The tie-down stem pulls a centrifuge rotor onto its spindle when the user turns a knob. Heights are from the knob's underside. The knob has a 12 mm bore from 2.4 to 20 mm, then a 17 mm pocket up to 23.5 mm. Below, a 12 mm guide bore runs from -2.5 to -19 mm, followed by an M8 x 1.25 retaining thread down to -24 mm. The spindle's end face, with its own M8 x 1.25 hole, lies at -35 mm. The stem must stay captive, rise freely while the rotor is lowered, and fail to reach the spindle's thread if the rotor sits 9 mm too high. A hand puts up to 6 N m on the knob, for 4.5 kN of pull. Expect greased threads, ethanol and autoclaving, and 100 a year.

The tip goes 7.5 mm into the spindle, six turns. With the rotor 9 mm high it ends 1.5 mm short, so the thread cannot catch.

To stay captive, the thread is screwed right through the retaining thread once, and leaves only by unscrewing. Above it a 6 mm waist, thinner than the thread's root, floats there. The thread's upper end sits at -32.5 mm, which gives 8.5 mm of lift, 1 mm more than seating needs.

The waist is the weakest section: 4.5 kN over 28.3 mm² is 159 MPa of tension, and the thread's friction and lead add about 64 MPa of shear. Hardened 420 stainless has ample margin, and its hard thread resists wear.

The stem is turned from bar, hardened, and its shank ground to 11.95 mm to slide in the guide. A 16 mm head takes the pull on the knob. The 12 mm long knurl below it, 0.04 mm oversize, takes the torque.

CAD program (CadQuery, mm):

```python
"""Stem."""

from math import radians, tan
import cadquery as cq

EDGE, PLAY, PRESS = 0.5, 0.05, 0.04
HUB_Z = 90
CARRIER_H = 7.5
DRIVE_PIN_D = 4
DRIVE_PIN_DROP = 22
SPINDLE_GAP, TOOTH_H = 1, 10
PILOT_D, PILOT_DEPTH, PILOT_GAP = 12, 16.5, 1  # guides the stem, above the thread that keeps it captive
WASHER_H = 2.5
HEAD_D = 16
HEAD_H = 3
HEAD_Z = 20
KNURL_L = 12
THREAD_D, PITCH, WAIST_D = 8, 1.25, 6  # M8 into the spindle hub
CENTRE_DEPTH, CENTRE_ANGLE = 1.5, 60  # centre hole in the stem's tip
TURNS, LIFT = 6, 8.5
CARRIER_TOP = HUB_Z + CARRIER_H
KNOB_Z = CARRIER_TOP + WASHER_H
SPINDLE_Z = HUB_Z - DRIVE_PIN_DROP - DRIVE_PIN_D / 2 - SPINDLE_GAP
KEEPER_Z = SPINDLE_Z + TOOTH_H + SPINDLE_GAP - HUB_Z
SHANK_END = PILOT_GAP - WASHER_H - PILOT_DEPTH
THREAD_TOP = HUB_Z + KEEPER_Z - LIFT - KNOB_Z
STEM_END = SPINDLE_Z - TURNS * PITCH - KNOB_Z


def slope(angle):
    return tan(radians(angle))


def stem_profile():
    shank_r, knurl_r, lead = (PILOT_D - PLAY) / 2, (PILOT_D + PRESS) / 2, (THREAD_D - WAIST_D) / 2
    knurl_z, top = HEAD_Z - KNURL_L, HEAD_Z + HEAD_H
    return (
        cq.Workplane("XZ")
        .moveTo(0, STEM_END + CENTRE_DEPTH)
        .lineTo(CENTRE_DEPTH * slope(CENTRE_ANGLE / 2), STEM_END)
        .lineTo(WAIST_D / 2, STEM_END)
        .lineTo(THREAD_D / 2, STEM_END + lead)
        .lineTo(THREAD_D / 2, THREAD_TOP - 2 * lead)
        .lineTo(WAIST_D / 2, THREAD_TOP)
        .lineTo(WAIST_D / 2, SHANK_END - 2 * EDGE)
        .tangentArcPoint((2 * EDGE, 2 * EDGE))
        .lineTo(shank_r - EDGE, SHANK_END)
        .lineTo(shank_r, SHANK_END + EDGE)
        .lineTo(shank_r, knurl_z - EDGE)
        .lineTo(knurl_r, knurl_z)
        .lineTo(knurl_r, HEAD_Z - EDGE)
        .tangentArcPoint((EDGE, EDGE))
        .lineTo(HEAD_D / 2, HEAD_Z)
        .lineTo(HEAD_D / 2, top)
        .lineTo(0, top)
        .close()
    )


profile = stem_profile()
stem = profile.revolve(360, (0, 0, 0), (0, 1, 0))

result = stem
```
